Wire is sheared against a mandrel whose shank, 16 wide and 36 high, is changed with the spring size. Your part is the socket between that shank and a softer steel block.

The block has a pocket 50 wide, 82 high and 36 deep, with corner radii of 6.5. Take z from the pocket's floor. The socket must slide in by hand and mustn't rattle. Tool holders pass in front from z 39.

Two M10 screws come through the block's right wall at z 18, 9 above and 9 below the middle. They press directly on the mandrel's flank.

The cut loads the mandrel with 53 kN at z 59, upward or downward, up to 100 times a minute. The mandrel is driven out from behind through the pocket's floor. Expect oil and hard scale. We build 40 machines a year, with one socket in each.

The mandrel overhangs, so it levers in its slot. On a face 15 wide and 38 long the pressure at the edge is 53 000/(15 × 38) + 53 000 × 40/(15 × 38²/6) = 680 N/mm². Plain steel would be crushed there and the slot would open. Hardened D2 holds, and only this small piece needs it.

The outside is 49.9 × 81.9, which leaves 0.05 a side in the pocket. Its corners have a radius of 7, larger than the pocket's, so the flat flanks seat first. It is 38 long and ends 1 short of the passing holders.

It is milled and drilled soft, hardened, and ground on six sides. The slot of 16 × 36 is then cut with the wire, so hardening can't distort it. It runs right through, which lets the mandrel be driven out. Two plain holes of 10.2 pass the screws to the mandrel.

The model, in CadQuery:

```python
"""Mandrel insert. The pocket's floor is at z = 16."""

import cadquery as cq

PLAY = 0.05  # a side, in the block's pocket
ROOT = 0.5
MANDREL = (16, 36)
MANDREL_BLOCK, MANDREL_INSERT = (76, 130, 52), (50, 82, 36)
MANDREL_SET_SCREWS = [(-9, 34), (9, 34)]

INSERT_Z = (MANDREL_BLOCK[2] - MANDREL_INSERT[2], MANDREL_BLOCK[2] + 2)
INSERT_SIDES, INSERT_CORNER = [side - 2 * PLAY for side in MANDREL_INSERT[:2]], 7

height = INSERT_Z[1] - INSERT_Z[0]

opening = (
    cq.Workplane("XY", origin=(0, 0, INSERT_Z[0]))
    .rect(*MANDREL)
    .extrude(height)
    .edges("|Z")
    .fillet(ROOT)
)
set_screws = (
    cq.Workplane("YZ")
    .pushPoints(MANDREL_SET_SCREWS)
    .circle(10.2 / 2)
    .extrude(MANDREL_INSERT[0] / 2)
)

result = (
    cq.Workplane("XY", origin=(0, 0, INSERT_Z[0]))
    .rect(*INSERT_SIDES)
    .extrude(height)
    .edges("|Z")
    .fillet(INSERT_CORNER)
    .cut(opening)
    .cut(set_screws)
)
```
